- Rear half of the housing round a strut and its spring, on the right of a wearer's back. It keeps clothing and fingers out.
- Datum: the arm hinge above. x is outward, y up, and z rearward from the seam with the front half.
- Tube, 19 x 13 mm, on x = 0 from y = -106 to -323. A 15.5 x 9.5 mm bar slides out below it.
- Cap on the tube's foot, out to z = 9 and down to y = -326. It holds the spring's pin, and a rib of each half lies under it.
- Spring, 23 mm across, axis at z = 0, pinned at (-53.5, -299). It swings between pointing at the hinge and lying parallel to the tube.
- Push button, 25 x 45 mm, centred at (0, -275). Its face is at z = 19.1; it travels 4 mm.
- Screws of 2.9 mm from the front at (15, -205), (-69, -120), (-32, -288), (0, -124) and (17.8, -170).
- A lever's tail and cable enter at the top.
- The front half's foot ends higher than this one's: its edge runs from (-64, -303) to (-24, -330).
- Depth limit: z = 24. Dust, sweat, knocks against racks.
- 2,000 a year; moulds without side cores.

Knocks call for a tough shell: PC-ABS with a 1.8 mm wall, open toward the seam and drawn off one core.

The depth follows what lies beneath. Over the tube it is 18.5 mm, so the button stands 0.6 mm proud. Over the spring the face is sunk by 4 mm. Its inside is then at 12.7 mm, which clears the coil's 11.5 mm radius by 1.2. Six slots vent this field. Water leaves at the foot by the seam, where the front half stops short and leaves a gap of about 3.7 mm. The slot inside the foot's rail lies outside the wall and drains nothing.

The window for the button leaves 0.6 mm all round. Ribs at three heights bear on the tube, so a knock passes to metal. All five screws bite into bosses on this half, which leaves no screw head on the visible face. The sides slope inward, which gives draft and sheds snags.

The part in CadQuery (millimetres):

```python
"""Rear cover right."""

from math import hypot, radians, tan
import cadquery as cq

BAR_W = 15.5
BAR_T = 9.5
TUBE_W = 19
TUBE_T = 13
TUBE_FOOT = -323
LOCK_Y = -275
BUTTON_W = 25
BUTTON_L = 45
BUTTON_R = 4
PARK_AT = (17.8, -170)
PARK_FLOOR, PARK_PILOT_END = 3.6, 14
ANCHOR_FLOOR = 3
COVER_OUTLINE = [(21, -50), (-12, -64), (-16, -83), (-69, -99), (-79, -111), (-68, -302), (-64, -310), (-22, -338), (-11, -332), (10, -337), (19, -343), (27, -85), (27, -79)]  # a short land for the gate
COVER_BEVELS = [0, 0, 0, 5, 6, 5, 5, 3, 4, 3, 4, 4, 4]  # of each edge; the first three are the open mouth
COVER_H, COVER_SIDE_H, COVER_WALL = 18.5, 7, 1.8
FACET_OUTLINE, FACET_SLOPES, FACET_DEPTH = [(-17, -207), (-20, -192), (-110, -96), (-110, -370), (-21, -370)], [11, 20, 0, 0, 8], 4
VENT_FIRST, VENT_PITCH, VENT_L, VENT_ANGLE, VENT_WIDTHS = (-47.5, -212), (0.3, -10.1), 26, -31, (3.6, 3.2, 2.8, 2.4, 1.9, 1.5)
LIP_OUTLINE, LIP_W, LIP_Z = [(-61, -310.5), (-61, -318), (-18, -345.5), (-18, -334.5)], 2.4, (4, 7)  # the rail round the slot at the foot
COVER_SCREWS, COVER_TUBE_SCREW, COVER_RIBS = [(15, -205), (-69, -120), (-32, -288)], (0, -124), (-150, -185, -244)
COVER_NEST, COVER_PILOT_ENDS = 1.5, (13, 13, 12.5)
PILOT_D, BOSS_D = 2.4, 6.2  # for thread-forming screws of 2.9


def inset(points, by):
    """An anticlockwise polygon with its edges moved inward, all alike or each by its own distance."""
    by = by if isinstance(by, list) else [by] * len(points)
    lines = []
    for (x0, y0), (x1, y1), d in zip(points, points[1:] + points[:1], by):
        length = hypot(x1 - x0, y1 - y0)
        nx, ny = (y0 - y1) / length, (x1 - x0) / length
        lines.append((nx, ny, nx * x0 + ny * y0 + d))
    return [((c * e - b * f) / (a * e - b * d), (a * f - c * d) / (a * e - b * d)) for (a, b, c), (d, e, f) in zip(lines[-1:] + lines, lines)]


def oblong(x0, x1, y0, y1):
    return [(x0, y0), (x1, y0), (x1, y1), (x0, y1)]


def drafted(*levels):
    """A solid with flat, sloping sides through polygons, given as (height, points)."""
    wires = [cq.Wire.makePolygon([cq.Vector(x, y, z) for x, y in points], close=True) for z, points in levels]
    return cq.Workplane(obj=cq.Solid.makeLoft(wires, True))


def peg(at, d, z0, z1, draft=0.6):
    """A boss or core pin: d across at z0, and narrower by its draft toward z1."""
    length = abs(z1 - z0)
    direction = cq.Vector(0, 0, 1 if z1 > z0 else -1)
    return cq.Workplane(obj=cq.Solid.makeCone(d / 2, d / 2 - length * tan(radians(draft)), length, cq.Vector(*at, z0), direction))


def facet(lower):
    """The sunk field of the rear cover, as a cutter."""
    return drafted((COVER_H - FACET_DEPTH - lower, inset(FACET_OUTLINE, FACET_SLOPES)), (COVER_H + 1 - lower, inset(FACET_OUTLINE, [-s / FACET_DEPTH for s in FACET_SLOPES])))


def cover_room():
    """The inside of a cover half, running out past its mouth."""
    rise, roof = COVER_H - COVER_SIDE_H, COVER_H - COVER_WALL
    walls = [COVER_WALL * hypot(1, b / rise) if b else -3 for b in COVER_BEVELS]
    shrunk = [w + 0.2 + max(b, 0.3) * (roof - COVER_SIDE_H) / rise for w, b in zip(walls, COVER_BEVELS)]
    room = drafted((0, inset(COVER_OUTLINE, walls)), (COVER_SIDE_H, inset(COVER_OUTLINE, [w + 0.2 for w in walls])), (roof, inset(COVER_OUTLINE, shrunk)))
    return room.cut(facet(COVER_WALL))


def cover_skin():
    """The outside of a cover half, with the sunk field."""
    skin = drafted((0, COVER_OUTLINE), (COVER_SIDE_H, inset(COVER_OUTLINE, 0.2)), (COVER_H, inset(COVER_OUTLINE, [0.2 + max(b, 0.3) for b in COVER_BEVELS])))
    return skin.cut(facet(0))


def cover_lip():
    """The rail outside the rear half's foot. The slot between rail and wall doesn't open into the cover."""
    slot = inset(LIP_OUTLINE, [LIP_W, LIP_W, LIP_W, -3])
    return drafted((LIP_Z[0], LIP_OUTLINE), (LIP_Z[1], inset(LIP_OUTLINE, 0.1))).cut(drafted((LIP_Z[0], slot), (LIP_Z[1], inset(slot, -0.1))))


def cover_half():
    """The right cover's rear half, open toward -z, with the screws' bosses."""
    tube = TUBE_T / 2
    strut = oblong(-BAR_W / 2 - 0.6, BAR_W / 2 + 0.6, -345, TUBE_FOOT - ANCHOR_FLOOR)

    room = cover_room()
    for y in COVER_RIBS:
        for rib, foot in ((oblong(-8, 30, y - 0.7, y + 0.7), tube), (oblong(TUBE_W / 2, 30, y - 0.7, y + 0.7), 0)):
            room = room.cut(drafted((foot, inset(rib, 0.18 - foot / 100)), (COVER_H, rib)))
    under = oblong(-2, 30, TUBE_FOOT - ANCHOR_FLOOR - 1.5, TUBE_FOOT - ANCHOR_FLOOR - 0.1)
    room = room.cut(drafted((BAR_T / 2 + 1, inset(under, 0.12)), (COVER_H, under)))
    outside = BOSS_D + 0.3
    for at in COVER_SCREWS + [PARK_AT]:
        room = room.cut(peg(at, outside, COVER_H, 0))
    room = room.cut(peg(COVER_TUBE_SCREW, outside, COVER_H, tube))

    half = cover_skin().union(cover_lip()).cut(room)
    half = half.cut(drafted((0, inset(strut, -0.2)), (BAR_T / 2 + 0.6, strut)))

    for at in COVER_SCREWS:
        half = half.union(peg(at, BOSS_D - 0.1, 0, -COVER_NEST, 5))
    half = half.union(peg(PARK_AT, BOSS_D - 0.1, 0, COVER_WALL - PARK_FLOOR, 5))
    half = half.cut(peg(PARK_AT, PILOT_D, COVER_WALL - PARK_FLOOR, PARK_PILOT_END))
    for at, end in zip(COVER_SCREWS, COVER_PILOT_ENDS):
        half = half.cut(peg(at, PILOT_D, -COVER_NEST, end))
    half = half.cut(peg(COVER_TUBE_SCREW, PILOT_D, tube, COVER_H - COVER_WALL))

    floor = COVER_H - FACET_DEPTH - COVER_WALL
    for k, width in enumerate(VENT_WIDTHS):
        at = (VENT_FIRST[0] + k * VENT_PITCH[0], VENT_FIRST[1] + k * VENT_PITCH[1], floor)
        half = half.cut(cq.Workplane("XY", origin=at).slot2D(VENT_L, width, VENT_ANGLE).extrude(COVER_H))
    button = (
        cq.Workplane("XY", origin=(0, LOCK_Y, floor))
        .rect(BUTTON_W + 1.2, BUTTON_L + 1.2)
        .extrude(COVER_H)
        .edges("|Z")
        .fillet(BUTTON_R + 0.6)
    )
    return half.cut(button)


result = cover_half()
```
